This plate closes the left end of a stone saw's beam and holds the driven end of its feed screw. Take the screw's axis as datum. The beam's end is 200 mm deep and 400 mm high, starts 55 mm behind the axis and is centred on its height; it has M8 threads 63 and 247 mm back at ±130 mm, and 155 mm back at ±192 mm. Inside sits a bearing housing with a 70 mm spigot and four M8 threads on an 84 mm circle. Outside hangs a worm reducer with a 180 mm flange and four M10 bolts on a 150 mm circle; a recess in the flange, 100 mm wide and 9 mm deep, clears the heads of the housing's screws. On both circles the holes lie at 45° to the upright. A bellows 450 mm high is held by M6 screws 65 mm ahead, at ±170 mm. A 25 mm rod ends 45 mm ahead and 327 mm up, with an M10 thread. Peak thrust is 10.9 kN either way. 40 a year.

Everything meets in one plane, so a single flat plate carries it all: S235, 15 mm thick, plasma-cut, then drilled and bored.

The nearest threads in the beam lie 63 mm behind the feed screw, so an outward thrust bends the plate with 10.9 kN × 63 mm = 690 N·m. Counting only 190 mm of the plate's height, near the housing, the section modulus is 7,100 mm³ and the stress about 97 MPa. When the thrust pulls the plate off the beam, the two nearest M8 screws take at least 7.2 kN each: the plate bends too easily for the screws behind them to help, and bears at best on the beam's rear edge, 255 mm behind the feed screw and 192 mm behind these two, which gives 10.9 kN × 255 / 192 / 2. An M8 screw of class 8.8 stands about 21 kN.

The 70 mm bore is machined after cutting, because it centres the housing. The reducer's four holes are tapped M10, since two of them lie only 2 mm ahead of the beam's end, which leaves no room for nuts.

The front part is 450 mm high to back the bellows. A horn 40 mm wide rises from it to the rod, and behind the screw the plate stops just above the beam.

The part in CadQuery (millimetres):

```python
"""Drive end plate. The origin is on the feed screw's axis, at mid-thickness; x points to the back, y up and z toward the beam."""

import math
import cadquery as cq

CLEAR = {4: 4.5, 5: 5.5, 6: 6.6, 8: 9, 10: 11, 12: 13.5, 16: 17.5, 20: 22}  # ISO 273 medium
GROMMET_HOLE = 20.5


def grid(xs, ys):
    return [(x, y) for x in xs for y in ys]


def both(value):
    return (-value, value)


def polar(radius, angle):
    return radius * math.cos(math.radians(angle)), radius * math.sin(math.radians(angle))


def ring(diameter, count=4, start=45):
    return [polar(diameter / 2, start + 360 * k / count) for k in range(count)]


BEAM_H = 400
BEAM_W = 200
BEAM_WALL = 16
BEAM_Z = 1625
BEAM_FACE = 580
BEAM_Y = BEAM_FACE + BEAM_W / 2
X_SCREW_Y = 525
END_T = 15
END_SCREWS = [*grid(both((BEAM_W - BEAM_WALL) / 2), both(130)), *grid((0,), both((BEAM_H - BEAM_WALL) / 2))]
HOUSING_SCREWS, HOUSING_PILOT = ring(84), 70
BELLOWS_FRONT = 440
BELLOWS_H = 450
BELLOWS_SCREWS = grid((BELLOWS_FRONT + 20 - X_SCREW_Y,), both(170))
ROD_Y = 480
ROD_Z = 1952
ROD_POST = (40, 125)
X_WORM_BOLTS = 150

driven = True

nose, tail, rod = BELLOWS_FRONT - 5 - X_SCREW_Y, BEAM_FACE + BEAM_W + 5 - X_SCREW_Y, ROD_Y - X_SCREW_Y
half, horn = BELLOWS_H / 2, BELLOWS_H / 2 + ROD_POST[1]
plate = (
    cq.Workplane("XY", origin=(0, 0, -END_T / 2))
    .polyline([(nose, -half), (tail, -half), (tail, BEAM_H / 2 + 4), (75, BEAM_H / 2 + 4), (55, half), (rod + ROD_POST[0] / 2, half),
               (rod + ROD_POST[0] / 2, horn), (rod - ROD_POST[0] / 2, horn), (rod - ROD_POST[0] / 2, half), (nose, half)])
    .close()
    .extrude(END_T)
    .edges("|Z")
    .fillet(8)
)
plate = (
    plate.faces(">Z")
    .workplane(origin=(0, 0, 0))
    .pushPoints([(0, 0)])
    .hole(HOUSING_PILOT)
    .pushPoints([*HOUSING_SCREWS, *[(BEAM_Y - X_SCREW_Y + y, z) for y, z in END_SCREWS]])
    .hole(CLEAR[8])
    .pushPoints(BELLOWS_SCREWS)
    .hole(CLEAR[6])
    .pushPoints([(rod, ROD_Z - BEAM_Z)])
    .hole(CLEAR[10])
)
if driven:
    plate = plate.pushPoints(ring(X_WORM_BOLTS)).hole(10)
else:
    plate = plate.pushPoints([(BEAM_Y - X_SCREW_Y, 0)]).hole(GROMMET_HOLE)  # way out of the limit switches' leads

result = plate
```
